We need the upper cover of a micro servo. It houses the gears, holds the upper ends of their pins and hangs the servo in its tray. Datum: centre of the seam below it, y along, z up, mm.

- Case below: 29.5 x 11.6. Lips at both its ends rise to z 2.4, 1.01 in from its edge and 1.81 clear of the screws' axes, and centre the cover before it meets the pins. Four 1.4 thread-forming screws rise to z 4.86 at x ±4.4, y ±13.3.
- Output axis y −4.75: wheel 9.63 across, z 6.05 to 9.05; bush 9.2 x 2.7 from z 9.4, up to 112 N sideways. The shaft, 5.9 across, passes up through the cover to the horn, which starts at z 13.0; go no higher.
- Pin 1.5 at y 1.40: top z 10.9, full diameter to 10.75, gear up to z 9.2, its wheel 9.33 across to z 5.55, 80 N.
- Pin 1.2 at y 7.23: top z 6.75, gear up to z 5.65, wheel 9.49 across to z 3.75.
- Tray: rubber grommets, 4.2 waist, at y ±18.1; mounting underside z 2.1; 40.4 overall length.
- Label: 9.4 x 5.4, 0.1 thick, glued on top.

Gate marks can't be trimmed flush. 200,000 a year.

Bearing seats, roof and mounting ears in one piece at this volume mean injection moulding, in PA6-GF30 for stiffness under the pins. The mould parts under the ears, and the gate sits in a dimple on the lobe, where its mark stays below the surface.

Walls are 1.0 mm and thin to 0.8 mm beside the output wheel. The pin seats are size on size. The 1.5 mm pin bears on 1.25 mm of its seat: 80 / (1.5 × 1.25) = 43 MPa. A small pip on the lobe leaves 0.6 mm of plastic above that seat, where the lobe alone would leave 0.2.

The bush's seat is 9.12 mm, for a press of 0.08 mm. Screw pilots are 1.2 mm wide and 5.8 mm deep, so the tips don't bottom.

The ears are 2 mm thick, pocketed to 1.4 mm underneath. Their 4.3 mm holes open outward through 2.7 mm mouths, so grommets squeeze in from the end and stay put.

The part in FreeCAD (millimetres):

```python
"""Top cover. The seam, the brief's datum, lies at z 17.3 here, so every z is 17.3 more than in the brief."""

import math
import FreeCAD as App
import Part
from FreeCAD import Vector


class Mesh:
    def __init__(self, module, pinion, wheel, width, shift):
        self.module = module
        self.pinion = pinion
        self.wheel = wheel
        self.width = width
        self.shift = shift


CASE_L, CASE_W, CORNER_R = 29.5, 11.6, 1.1  # at the upper seam
WALL = 1.0
DRAFT = 0.5
EDGE_R = 0.3
UPPER_SEAM_Z = 17.3
SCREW_X = 4.4
SCREW_Y = 13.3
PILOT_D = 1.2
PILOT_DEPTH = 5.8
BOSS_R = 1.8
NOOK_R = 0.4
FLOOR_R = 0.25
DIMPLE_D, DIMPLE_DEPTH, GATE_PIP_D = 2.0, 0.25, 0.9
SHOULDER_Z, SLOPE_Y, SLOPE, SLOPE_BLEND_R = 25.0, 6.0, 6.5, 20
TURRET_D, TURRET_Z, NECK_D, NECK_Z, SPLINE_GAP_D = 12.7, 28.3, 11.1, 30.3, 6.2
LOBE_Y, LOBE_D, LOBE_Z, STEP_Z = 2.2, 8.2, 28.5, 26.5
PIP_D, PIP_Y, PIP_Z, LOBE_DIMPLE_Y = 2.4, 1.5, 28.9, 4.7
EAR_SPAN, EAR_W, EAR_Z, EAR_T, EAR_R, EAR_EDGE_R = 40.4, 10.4, 19.4, 2.0, 0.8, 0.2
MOUNT_PITCH, MOUNT_D, MOUTH_W = 36.2, 4.3, 2.7  # for rubber servo grommets with a 4.2 mm waist
EAR_RIM, EAR_POCKET, EJECTOR_D, EJECTOR_X, EJECTOR_Y = 0.6, 0.6, 1.2, 3.7, 17.4
LABEL_W, LABEL_L, LABEL_R, LABEL_T, LABEL_Y = 9.4, 5.4, 0.8, 0.1, 11.0
MESH_2 = Mesh(0.18, 13, 52, 1.0, 0.65)  # shifted further, for a wall round the main pin
MESH_3 = Mesh(0.3, 9, 30, 1.4, 0.45)
MESH_4 = Mesh(0.3, 10, 31, 3.0, 0.45)
TIP_ROOM = 0.16
SLIP = 0.02
LEAD_IN, PIN_LEAD_IN, EASE = 0.3, 0.2, 0.1  # chamfers at fits and at the pins' shallow seats, and a broken edge
OUTPUT_Y = -4.75
MAIN_PIN_Y = OUTPUT_Y + MESH_4.module * (MESH_4.pinion + MESH_4.wheel) / 2
SECOND_PIN_Y = MAIN_PIN_Y + MESH_3.module * (MESH_3.pinion + MESH_3.wheel) / 2 - SLIP
MAIN_PIN_D, MAIN_PIN_L, SECOND_PIN_D, SECOND_PIN_L, SECOND_PIN_Z = 1.5, 12.5, 1.2, 5, 19.05
PIN_BOSS_D, END_PLAY = 2.8, 0.1  # the pins stand tight in the deck and size on size in the cover
GEAR_2_Z = 20.05
GEAR_3_Z = 21.45
OUTPUT_Z = 23.35
PINION_2_L = 2.9
PINION_3_L = 5.05
BUSH_D = 9.2
BUSH_L = 2.7
BUSH_PRESS = 0.08
CEILING_Z = 27.0
COLLAR_L = 0.2
OUTPUT_FLOAT = 0.15
BUSH_Z = OUTPUT_Z + MESH_4.width + COLLAR_L + OUTPUT_FLOAT
DECK_Z = 15.7
SCREWS = [(sx * SCREW_X, sy * SCREW_Y) for sy in (-1, 1) for sx in (-1, 1)]
LEAN = math.tan(math.radians(DRAFT))
SLOPE_PLANE = App.Placement(Vector(0, SLOPE_Y, SHOULDER_Z), App.Rotation(Vector(1, 0, 0), -SLOPE))
LABEL_PLANE = SLOPE_PLANE * App.Placement(Vector(0, LABEL_Y - SLOPE_Y, -LABEL_T), App.Rotation())


def wheel_r(mesh):
    return mesh.module * (mesh.wheel / 2 + 1 - mesh.shift)


def arc(x, y, r, start, end):
    """An arc round (x, y) between two angles in degrees; it runs clockwise if end is less than start."""
    angles = [math.radians(a) for a in (start, (start + end) / 2, end)]
    return Part.Arc(*[Vector(x + r * math.cos(a), y + r * math.sin(a), 0) for a in angles]).toShape()


def joined(arcs):
    """A closed wire of these arcs, with straight lines across the gaps between them."""
    edges = []
    for this, following in zip(arcs, arcs[1:] + arcs[:1]):
        edges.append(this)
        start, end = this.Vertexes[-1].Point, following.Vertexes[0].Point
        if start.distanceToPoint(end) > 1e-6:
            edges.append(Part.LineSegment(start, end).toShape())
    return Part.Wire(edges)


def rounded(width, length, r):
    """A rectangle with rounded corners, centred on the origin."""
    x, y = width / 2 - r, length / 2 - r
    return joined([arc(x, y, r, 0, 90), arc(-x, y, r, 90, 180), arc(-x, -y, r, 180, 270), arc(x, -y, r, 270, 360)])


def edges_at(shape, z):
    return [edge for edge in shape.Edges if abs(edge.CenterOfMass.z - z) < 1e-4]


def drafted(outline, wide_z, narrow_z, edge=0):
    """A prism that has this outline at wide_z and narrows with the mould's draft toward narrow_z; edge rounds its narrow end."""
    inset = abs(narrow_z - wide_z) * LEAN
    wide = outline(0).translated(Vector(0, 0, wide_z))
    narrow = outline(-inset).translated(Vector(0, 0, narrow_z))
    prism = Part.makeLoft([wide, narrow], True, True)
    if edge:
        prism = prism.makeFillet(edge, edges_at(prism, narrow_z))
    return prism


def post(y, d, wide_z, narrow_z, edge=0):
    """A round post or core pin with draft, d across at wide_z; edge rounds its narrow end."""
    length = abs(narrow_z - wide_z)
    pin = Part.makeCone(d / 2, d / 2 - length * LEAN, length, Vector(0, y, wide_z), Vector(0, 0, narrow_z - wide_z))
    # turn the cone's seam to -y, clear of the side walls
    pin.rotate(Vector(0, y, 0), Vector(0, 0, 1), math.copysign(90, wide_z - narrow_z))
    if edge:
        pin = pin.makeFillet(edge, edges_at(pin, narrow_z))
    return pin


def seat(y, d, mouth_z, floor_z, lead_in=LEAD_IN, x=0):
    """A straight blind seat with a lead-in at its mouth."""
    mouth = Part.makeCone(d / 2 + lead_in, d / 2, lead_in, Vector(x, y, mouth_z))
    return mouth.fuse(Part.makeCylinder(d / 2, floor_z - mouth_z - lead_in, Vector(x, y, mouth_z + lead_in)))


def case_outline(grow=0):
    return rounded(CASE_W + 2 * grow, CASE_L + 2 * grow, CORNER_R + grow)


def notched(width, length, boss_r, nook_r):
    """A rectangle less the screw bosses in its corners, with the nooks beside them rounded."""
    side_x, side_y = width / 2 - nook_r, SCREW_Y - boss_r - nook_r
    end_x, end_y = SCREW_X - boss_r - nook_r, length / 2 - nook_r
    half = [
        (side_x, side_y, nook_r, 0, 90),
        (SCREW_X, SCREW_Y, boss_r, 270, 180),
        (end_x, end_y, nook_r, 0, 90),
        (-end_x, end_y, nook_r, 90, 180),
        (-SCREW_X, SCREW_Y, boss_r, 0, -90),
        (-side_x, side_y, nook_r, 90, 180),
    ]
    other_half = [(-x, -y, r, start + 180, end + 180) for x, y, r, start, end in half]
    return joined([arc(*values) for values in half + other_half])


def room_outline(grow=0):
    """The inside of the walls."""
    return notched(CASE_W - 2 * (WALL - grow), CASE_L - 2 * (WALL - grow), BOSS_R - grow, NOOK_R + grow)


def under_roof(drop):
    """All that lies drop or more below the shoulder and its slope."""
    far = CASE_L
    top = SHOULDER_Z - drop
    slope = math.radians(SLOPE)
    blend_y = SLOPE_Y - SLOPE_BLEND_R * math.tan(slope / 2)
    start, middle, end = [
        Vector(-CASE_W, blend_y + SLOPE_BLEND_R * math.sin(a), top - SLOPE_BLEND_R + SLOPE_BLEND_R * math.cos(a))
        for a in (0, slope / 2, slope)
    ]
    blend = Part.Arc(start, middle, end).toShape()
    rest = Part.makePolygon([
        end,
        Vector(-CASE_W, far, top - (far - SLOPE_Y) * math.tan(slope)),
        Vector(-CASE_W, far, 0),
        Vector(-CASE_W, -far, 0),
        Vector(-CASE_W, -far, top),
        start,
    ])
    side = Part.Face(Part.Wire([blend] + rest.Edges))
    return side.extrude(Vector(2 * CASE_W, 0, 0))


def roof_rim(body):
    roof = []
    for face in body.Faces:
        u0, u1, v0, v1 = face.ParameterRange
        if face.normalAt((u0 + u1) / 2, (v0 + v1) / 2).z > 0.5:
            roof.append(face)
    edges = [edge for face in roof for edge in face.Edges]
    return [edge for edge in edges if sum(edge.isSame(other) for other in edges) == 1]


def gear_room():
    """The hollow of the top cover, with its pin bosses and seats; the walls thin to 0.8 beside the largest wheels"""
    spread = (CEILING_Z - UPPER_SEAM_Z) * LEAN
    main_boss_z, second_boss_z = GEAR_3_Z + PINION_3_L + END_PLAY, GEAR_2_Z + PINION_2_L + END_PLAY
    room = drafted(room_outline, UPPER_SEAM_Z, SHOULDER_Z).common(under_roof(WALL))
    room = room.makeFillet(FLOOR_R, roof_rim(room))
    for y, mesh, top_z, edge in ((SECOND_PIN_Y, MESH_2, GEAR_3_Z + WALL, FLOOR_R), (MAIN_PIN_Y, MESH_3, OUTPUT_Z, FLOOR_R), (OUTPUT_Y, MESH_4, CEILING_Z, 0)):
        room = room.fuse(post(y, 2 * (wheel_r(mesh) + TIP_ROOM) + spread / 2, UPPER_SEAM_Z, top_z, edge))
    room = room.fuse(post(LOBE_Y, LOBE_D - 2 * WALL, SHOULDER_Z - 2 * WALL, CEILING_Z, FLOOR_R))
    room = room.fuse(seat(OUTPUT_Y, BUSH_D - BUSH_PRESS, CEILING_Z, BUSH_Z + BUSH_L))
    room = room.cut(post(MAIN_PIN_Y, PIN_BOSS_D, CEILING_Z + LEAD_IN, main_boss_z))
    room = room.cut(post(SECOND_PIN_Y, PIN_BOSS_D, SHOULDER_Z, second_boss_z))
    room = room.fuse(seat(MAIN_PIN_Y, MAIN_PIN_D, main_boss_z, DECK_Z + MAIN_PIN_L + END_PLAY, PIN_LEAD_IN))
    room = room.fuse(seat(SECOND_PIN_Y, SECOND_PIN_D, second_boss_z, SECOND_PIN_Z + SECOND_PIN_L + END_PLAY, PIN_LEAD_IN))
    room = room.fuse(post(OUTPUT_Y, SPLINE_GAP_D, BUSH_Z + BUSH_L, NECK_Z))
    return room


def pilot_holes():
    """For the four thread-forming screws"""
    return [seat(y, PILOT_D, UPPER_SEAM_Z, UPPER_SEAM_Z + PILOT_DEPTH, LEAD_IN, x) for x, y in SCREWS]


def ear_outline(grow=0):
    return rounded(EAR_W + 2 * grow, EAR_SPAN + 2 * grow, EAR_R + grow)


def ears():
    """Both mounting ears, with their open holes, and pockets and ejector marks underneath."""
    holes = [side * MOUNT_PITCH / 2 for side in (-1, 1)]
    plate = drafted(ear_outline, EAR_Z, EAR_Z + EAR_T, EAR_EDGE_R)
    for y in holes:
        plate = plate.cut(post(y, MOUNT_D, EAR_Z + EAR_T, EAR_Z))
    for side in (-1, 1):
        corner = Vector(-MOUTH_W / 2, side * EAR_SPAN / 2 - MOUNT_D / 2, EAR_Z)
        plate = plate.cut(Part.makeBox(MOUTH_W, MOUNT_D, EAR_T, corner))

    pocket_plan = rounded(EAR_W - 2 * EAR_RIM, EAR_SPAN - 2 * EAR_RIM, EAR_R / 2).translated(Vector(0, 0, EAR_Z))
    pockets = Part.Face(pocket_plan).extrude(Vector(0, 0, EAR_POCKET))
    middle_l = CASE_L + 2 * EAR_RIM
    pockets = pockets.cut(Part.makeBox(EAR_W, middle_l, EAR_POCKET, Vector(-EAR_W / 2, -middle_l / 2, EAR_Z)))
    pockets = pockets.cut(Part.makeBox(MOUNT_D, EAR_SPAN, EAR_POCKET, Vector(-MOUNT_D / 2, -EAR_SPAN / 2, EAR_Z)))
    for y in holes:
        pockets = pockets.cut(Part.makeCylinder(MOUNT_D / 2 + EAR_RIM, EAR_POCKET, Vector(0, y, EAR_Z)))
    plate = plate.cut(pockets)

    for x in (-EJECTOR_X, EJECTOR_X):
        for y in (-EJECTOR_Y, EJECTOR_Y):
            plate = plate.cut(Part.makeCylinder(EJECTOR_D / 2, EASE, Vector(x, y, EAR_Z + EAR_POCKET)))
    return plate


def step_outline(grow=0):
    """The step between turret and lobe, with its flanks tangent to both; its ends lie inside them."""
    slant = math.asin((TURRET_D - LOBE_D) / 2 / (LOBE_Y - OUTPUT_Y))
    touches = []
    for y, d in ((OUTPUT_Y, TURRET_D - EASE), (LOBE_Y, LOBE_D - EASE)):
        r = d / 2 + grow
        touches.append(Vector(r * math.cos(slant), y + r * math.sin(slant), 0))
    points = touches + [Vector(-p.x, p.y, 0) for p in touches[::-1]]
    return Part.makePolygon(points + points[:1])


def top_cover_skin():
    sides = drafted(case_outline, EAR_Z, NECK_Z + WALL)
    foot_z = SHOULDER_Z - WALL
    skin = sides.common(under_roof(0))
    skin = skin.makeFillet(EDGE_R, roof_rim(skin))
    skin = skin.fuse(post(OUTPUT_Y, TURRET_D, foot_z, TURRET_Z, EDGE_R).common(sides))
    skin = skin.fuse(drafted(step_outline, foot_z, STEP_Z).common(sides))
    skin = skin.fuse(post(LOBE_Y, LOBE_D, foot_z, LOBE_Z, EDGE_R))
    skin = skin.fuse(post(OUTPUT_Y, NECK_D, TURRET_Z, NECK_Z, EDGE_R))

    slot = joined([arc(0, PIP_Y, PIP_D / 2, 0, 180), arc(0, PIP_Y - PIP_D, PIP_D / 2, 180, 360)])
    pip = Part.Face(slot.translated(Vector(0, 0, TURRET_Z))).extrude(Vector(0, 0, PIP_Z - TURRET_Z))
    pip = pip.makeFillet(EDGE_R, edges_at(pip, PIP_Z))
    skin = skin.fuse(pip)

    foot = Part.Face(case_outline().translated(Vector(0, 0, UPPER_SEAM_Z)))
    skin = skin.fuse(foot.extrude(Vector(0, 0, EAR_Z - UPPER_SEAM_Z)))
    skin = skin.fuse(ears())

    dimple_floor = Vector(0, LOBE_DIMPLE_Y, LOBE_Z - DIMPLE_DEPTH)
    skin = skin.cut(Part.makeCylinder(DIMPLE_D / 2, DIMPLE_DEPTH, dimple_floor))
    skin = skin.fuse(Part.makeCylinder(GATE_PIP_D / 2, DIMPLE_DEPTH / 2, dimple_floor))

    recess = Part.Face(rounded(LABEL_W + 4 * EASE, LABEL_L + 4 * EASE, LABEL_R + 2 * EASE))
    recess.Placement = LABEL_PLANE
    return skin.cut(recess.extrude(Vector(0, 0, WALL)))


cover = top_cover_skin()
cover = cover.cut(gear_room())
cover = cover.cut(pilot_holes())

result = cover.removeSplitter()
Part.show(result)
```
